- The vehicle floats slightly tail-low. A pair of buoyant blocks, one on each side of the stern, must level it.
- Lift needed from the pair: 1.5 to 1.8 N m about the vehicle's middle, in sea water at down to 50 m.
- Datum: the flat underside of the shell's wing, z up; x from the middle plane. The block is attached to that underside.
- Forward: a beam's aft face, 286 mm aft of the vehicle's middle. There are 58 mm of room behind it. At x 182 a screw head stands 5 mm out of that face and reaches up to z −48.8.
- Inboard: the hull's flange, to x 125.
- Outboard: the shell's shoulder curves down from x 232, and its inside is up to 5 mm lower at x 264. Below that, stay within x 270.
- Below: the shell's edge is at z −55.
- Ten a year.

Closed-cell PVC foam of 100 kg/m³ gives 0.925 kg of lift per litre. It can be ripped from slab with straight cuts, so the block is a plain prism with one bevel.

Its section runs from x 130 to 264 and is 46 mm deep. The bevel starts at x 230 and drops 34 mm at 45°, which is more than the shell's shoulder needs. That is 5,586 mm². At 52 mm long each block holds 0.29 litres and lifts 2.6 N.

I set it 2 mm behind the beam, which puts its centre 314 mm aft of the middle. The pair then gives 2 × 2.64 N × 0.314 m = 1.66 N m, inside the band. The inboard face clears the hull's flange by 5 mm, and the underside passes 2.8 mm above the beam's screw head. The outer part of the top face touches the wing and is glued to it, so the lift presses the joint together.

The part in CadQuery (millimetres):

```python
"""Stern float, one of two alike that level the vehicle. Here x runs out from the vehicle's middle plane, y up, with the wing's underside at y = 880, and z along the vehicle from the block's middle"""

import cadquery as cq

HULL_Z = 880
STERN_FLOAT_SECTION = [(130, 834), (264, 834), (264, 846), (230, HULL_Z), (130, HULL_Z)]
STERN_FLOAT_HALF = 26

result = cq.Workplane("XY").polyline(STERN_FLOAT_SECTION).close().extrude(STERN_FLOAT_HALF, both=True)
```
